We need the end cap of a snake robot that slides over ladder rungs. Two a year.

Its datum is the rim of the tail tube, 56 mm across; depths run from there toward the end.
- The tube has M2.5 threads at y ±15.9, z ±15.9.
- A 7 mm cable leaves on the centre line through a rubber bush, 11 mm across and 3.5 mm long.
- Inside, a metal cable clamp 5 mm thick bears on the cap at depth 13, and is held by M2.5 threads at y ±12, z = 0. It needs 30 mm across and 8 mm to each side of the cable.
- Two plugs, 12 × 4 mm, stand 4.6 mm into the cap from the tube, at y = −18.5, z = 0 and at y = 0, z = 20.8. Wires loop about 10 mm deep; below z = −11 they reach no deeper than 2 mm.
- A 3 mm nylon safety line must be tied on and taken off by hand. It pulls straight back with up to 400 N.
- Nothing may stand out that could catch a rung.
- Total depth: 25 mm at most.

A ring screwed to the end would catch a rung, so the tie point is sunk. A U-shaped way, 4.4 mm across, runs in and out of the end face, and the 3 mm line is pushed round the bar between. The bar is 6.6 × 8 mm with a round inner end, about 48 mm²: 400 / (2 × 48) = 4.2 MPa in shear. It lies between two of the cap screws, in a solid block from post to post, so the pull has a short way to the tube.

The cap is 18 mm deep with a 17 mm round at the edge and 2 mm walls. Screw heads sit in deep counterbores on 8 mm of plastic.

Across the middle a rib thickens the end to 5 mm; it holds the bush and gives the clamp a flat seat.

It is printed in solid ABS, rim down, so that the outer face needs no supports. The line pulls across the layers, so a proof pull is due.

The model, in build123d:

```python
"""Tail cap. Closes the tail, and holds tether and safety line. The line, 3 thick, is pushed round the bar of the eye and tied; nothing stands out to catch a rung.
x runs toward the end, and the tube's rim lies at x = 44: a depth from the rim is x - 44."""

import math
from build123d import *

BODY_R = 28
WALL = 2
SLIP = 0.3  # between a printed face and what it goes over
M25_CLEAR = 2.7
M25_BORE = 5.2
M25_LOOSE = 3.1
TAIL_SEAM, TAIL_END, TAIL_ROUND = 44, 62, 17
TAIL_SCREW_R, TAIL_POST_D, TAIL_SEAT = 22.5, 8.4, 52
TAIL_SCREWS = [(TAIL_SCREW_R * math.cos(a), TAIL_SCREW_R * math.sin(a)) for a in (math.radians(45 + 90 * i) for i in range(4))]
TETHER_D, BUSH_D, BUSH_L, MOUTH_LEAD = 7, 11, 3.5, 0.8
CLAMP_X = 57
CLAMP_SCREW_Y = 12
CLAMP_SEAT = 60.2
EYE_D, EYE_R, EYE_WALL, EYE_X, EYE_Z = 4.4, 5.5, 2.5, 56.5, TAIL_SCREWS[-1][1]  # sunk eye for the safety line, between two of the cap's screws
UP = (Align.CENTER, Align.CENTER, Align.MIN)
FAR = 4 * BODY_R  # longer than any piece of the robot, for cuts that go right through
SIDES = (1, -1)


def across_x(x):
    """A sketch plane square to the body line: its x and y are the frame's y and z."""
    return Plane.YZ.offset(x)


with BuildPart() as eye:
    with BuildLine(Plane.XY.offset(EYE_Z)):
        Line((TAIL_END, EYE_R), (EYE_X, EYE_R))
        CenterArc((EYE_X, 0), EYE_R, 90, 180)
        Line((EYE_X, -EYE_R), (TAIL_END, -EYE_R))
    with BuildSketch(across_x(TAIL_END)), Locations((EYE_R, EYE_Z)):
        Circle(EYE_D / 2)
    sweep()
with BuildPart() as room:
    with BuildSketch() as section:
        with Locations((TAIL_SEAM, 0)):
            Rectangle(TAIL_END - WALL - TAIL_SEAM, BODY_R - WALL, align=Align.MIN)
        fillet(section.vertices().group_by(Axis.Y)[-1].sort_by(Axis.X)[-1], TAIL_ROUND - WALL)
    revolve(axis=Axis.X)
    with BuildSketch(across_x(TAIL_SEAM)):  # posts, run out into the wall
        for y, z in TAIL_SCREWS:
            SlotCenterPoint((2 * y, 2 * z), (y, z), TAIL_POST_D)
    extrude(amount=FAR, mode=Mode.SUBTRACT)
    with BuildSketch(across_x(CLAMP_X)):  # rib for the tether's bush and clamp
        Rectangle(FAR, BUSH_D + 2 * WALL)
    extrude(amount=FAR, mode=Mode.SUBTRACT)
    with BuildSketch(across_x(EYE_X - EYE_R - EYE_D / 2 - EYE_WALL)), Locations((0, EYE_Z + EYE_D / 2 + EYE_WALL)):  # block round the eye, from post to post
        Rectangle(FAR, FAR, align=(Align.CENTER, Align.MAX))
    extrude(amount=FAR, mode=Mode.SUBTRACT)
with BuildPart() as cap:
    with BuildSketch() as section:
        with Locations((TAIL_SEAM, 0)):
            Rectangle(TAIL_END - TAIL_SEAM, BODY_R, align=Align.MIN)
        fillet(section.vertices().group_by(Axis.Y)[-1].sort_by(Axis.X)[-1], TAIL_ROUND)
    revolve(axis=Axis.X)
    add(eye.part, mode=Mode.SUBTRACT)
    fillet(cap.edges(Select.LAST).filter_by_position(Axis.X, TAIL_END - WALL, TAIL_END, (False, True)), MOUTH_LEAD)
    add(room.part, mode=Mode.SUBTRACT)
    with Locations(across_x(TAIL_END)):
        CounterSinkHole(TETHER_D / 2 + SLIP, TETHER_D / 2 + SLIP + MOUTH_LEAD, TAIL_END - CLAMP_X, 90)
        with Locations(*TAIL_SCREWS):
            CounterBoreHole(M25_LOOSE / 2, M25_BORE / 2, TAIL_END - TAIL_SEAT, TAIL_END - TAIL_SEAM)
        with Locations(*[(s * CLAMP_SCREW_Y, 0) for s in SIDES]):
            CounterBoreHole(M25_CLEAR / 2, M25_BORE / 2, TAIL_END - CLAMP_SEAT, TAIL_END - CLAMP_X)
    with Locations(across_x(CLAMP_X)):
        Cylinder(BUSH_D / 2, BUSH_L, align=UP, mode=Mode.SUBTRACT)

result = cap.part
```
